Two of these upright walls carry the trunk of a 19.5 kg walking robot; we need 2,000 a year. Measure x forward from the shoulder axis and z up from the trunk's underside.
- Floor, z 10: M3 at x −34, −3, 28; 3 mm pins at −24, 18, the second a diamond pin relieved along x.
- Deck, z 211.5: M3 at x −28, 30.
- Front panel, x 40: M3 at z 45, 125.
- Pack and back shell, x −45: M3 at z 60, 125, 161.
- Arm drive, its back on the outer face at z 184.5: four M2.5 at 45° on a 42.5 circle, two 3 mm pins level on it, one of them a diamond pin relieved along x. Its lid, 37 across and 6 high, and its plug, 12 wide and reaching 24.5 down, stand out of that back. Peak torque 14 N m.
- Circuit boards, outer face: M3 at x ±31, z 26, 80, 96, 140.
- Carrying grip, 20 across: M5 on its axis at x −89, z 208.

The wall is flat and every neighbour meets a face or an edge, so I cut it by laser from 6061-T6 and drill and tap it in a jig. It is 6 thick because an M3 thread in the edge then keeps 1.5 of metal on each side.

A 37.6 hole and a slot below it let the drive's lid and plug sink into the wall, so the drive stands flat. Its two pins take the torque: 14 / 0.0425 = 330 N each.

An ear runs back to the grip in the same plate, which saves a bracket. If one ear takes the whole robot, 191 N at 44 mm bends a root about 33 deep; that is 8 MPa. Two windows behind the boards take out metal where no screw lies.

All face holes go right through and edge holes lie in the middle, so one plate serves left and right.

The part in CadQuery (millimetres):

```python
"""Side plate. Its middle plane is y = 0. The ear at the back carries the handle."""

import cadquery as cq

NECK_Z = 215
SHOULDER_Z = 184.5
PITCH = {2: 0.4, 2.5: 0.45, 3: 0.5, 4: 0.7, 5: 0.8}
CLEAR = {2: 2.4, 2.5: 2.9, 3: 3.4, 4: 4.5, 5: 5.5}
SLIP = 0.02
PIN_LEAD = 0.3
TIE_PCD = 42.5
TIE_M = 2.5
SHELF_PIN = 3
LID_D = 37
SERVO_FACE = 3.5
BASE_Z = 4
FRAME_T = 6
FRAME_FRONT = 40
FRAME_BACK = -45
BACK_SCREWS = (125, 161)
GRIP_AT = (-89, 208)
GRIP_D = 20
BOARD_W = 70
POWER_H = 62
CONTROL_H = 52
POWER_Z = 53
CONTROL_Z = 118
BOARD_EDGE = 4


def turned(profile):
    """The solid of a closed (radius, height) profile about the z axis."""
    return cq.Workplane("XZ").polyline(profile).close().revolve(360, (0, 0, 0), (0, 1, 0)).val()


def reamed(d, depth):
    """A blind hole for a pin or bush, with a lead-in, ending in the drill's point."""
    return turned([(0, 0), (d / 2 + PIN_LEAD, 0), (d / 2, -PIN_LEAD), (d / 2, -depth), (0, -depth - 0.3 * d)])


def tapped(m, depth):
    """A blind thread, with the core drill's run-on."""
    core, deep = round((m - PITCH[m]) / 2, 3), depth + 3 * PITCH[m]
    return turned([(0, 0), (m / 2, 0), (m / 2, -depth), (core, -depth), (core, -deep), (0, -deep - 0.6 * core)])


def drill(body, tool, plane, points):
    """Cuts the tool from the body at these points of a plane, whose normal points out of the metal."""
    return body.copyWorkplane(cq.Workplane(plane)).pushPoints(points).cutEach(lambda loc: tool.moved(loc), True)


def window(width, height, radius, z):
    """A rounded rectangular block through the plate, centred at height z."""
    return cq.Workplane("XY").box(width, FRAME_T, height).edges("|Y").fillet(radius).translate((0, 0, z))


FRAME_FOOT = BASE_Z + FRAME_T
FRAME_TOP = NECK_Z - SERVO_FACE
FOOT_SCREWS, PLATE_DOWELS, TOP_SCREWS, FRONT_SCREWS, BATTERY_SCREW = (-34, -3, 28), (-24, 18), (-28, 30), (45, 125), 60
POWER_HOLES, CONTROL_HOLES = (
    [(a * (BOARD_W / 2 - BOARD_EDGE), z + b * (h / 2 - BOARD_EDGE)) for a in (-1, 1) for b in (-1, 1)]
    for z, h in ((POWER_Z, POWER_H), (CONTROL_Z, CONTROL_H))
)

(gx, gz), t, r = GRIP_AT, FRAME_T / 2, GRIP_D / 2

# corners (x, z, radius)
corners = [
    (FRAME_BACK, FRAME_FOOT, 0),
    (FRAME_FRONT, FRAME_FOOT, 0),
    (FRAME_FRONT, FRAME_TOP, 3),
    (-38, FRAME_TOP, 5),
    (gx + 6, gz + r + 4, r),
    (gx - r - 5, gz + 2, r),
    (gx + 2, gz - r - 9, 20),
    (FRAME_BACK, 180, 6),
]
plate = cq.Workplane("XZ").polyline([(x, z) for x, z, _ in corners]).close().extrude(t, both=True)
for x, z, radius in corners:
    if radius:
        plate = plate.edges("|Y").edges(cq.selectors.NearestToPointSelector((x, 0, z))).fillet(radius)

for z, h in ((POWER_Z, 40), (CONTROL_Z, 34)):
    plate = plate.cut(window(40, h, 8, z))
lid = cq.Workplane("XZ", origin=(0, 0, SHOULDER_Z)).circle((LID_D + 0.6) / 2).extrude(t, both=True)
plate = plate.cut(lid).cut(window(15, 30, 4, SHOULDER_Z - 20))

face = cq.Workplane("XZ", origin=(0, -t, 0))
shoulder = cq.Workplane("XZ", origin=(0, -t, SHOULDER_Z))
plate = plate.copyWorkplane(shoulder).polarArray(TIE_PCD / 2, 45, 360, 4).hole(TIE_M)
plate = plate.copyWorkplane(shoulder).pushPoints([(-TIE_PCD / 2, 0), (TIE_PCD / 2, 0)]).hole(SHELF_PIN + SLIP)
plate = plate.copyWorkplane(face).pushPoints(POWER_HOLES + CONTROL_HOLES).hole(3)
plate = plate.copyWorkplane(face).pushPoints([GRIP_AT]).hole(CLEAR[5])

foot = cq.Plane((0, 0, FRAME_FOOT), (1, 0, 0), (0, 0, -1))
top = cq.Plane((0, 0, FRAME_TOP), (1, 0, 0), (0, 0, 1))
front = cq.Plane((FRAME_FRONT, 0, 0), (0, 1, 0), (1, 0, 0))
back = cq.Plane((FRAME_BACK, 0, 0), (0, 1, 0), (-1, 0, 0))
plate = drill(plate, reamed(3 + SLIP, 5), foot, [(x, 0) for x in PLATE_DOWELS])
plate = drill(plate, tapped(3, 7.5), foot, [(x, 0) for x in FOOT_SCREWS])
plate = drill(plate, tapped(3, 6), top, [(x, 0) for x in TOP_SCREWS])
plate = drill(plate, tapped(3, 6), front, [(0, z) for z in FRONT_SCREWS])
plate = drill(plate, tapped(3, 7), back, [(0, -z) for z in (BATTERY_SCREW, *BACK_SCREWS)])

result = plate
```
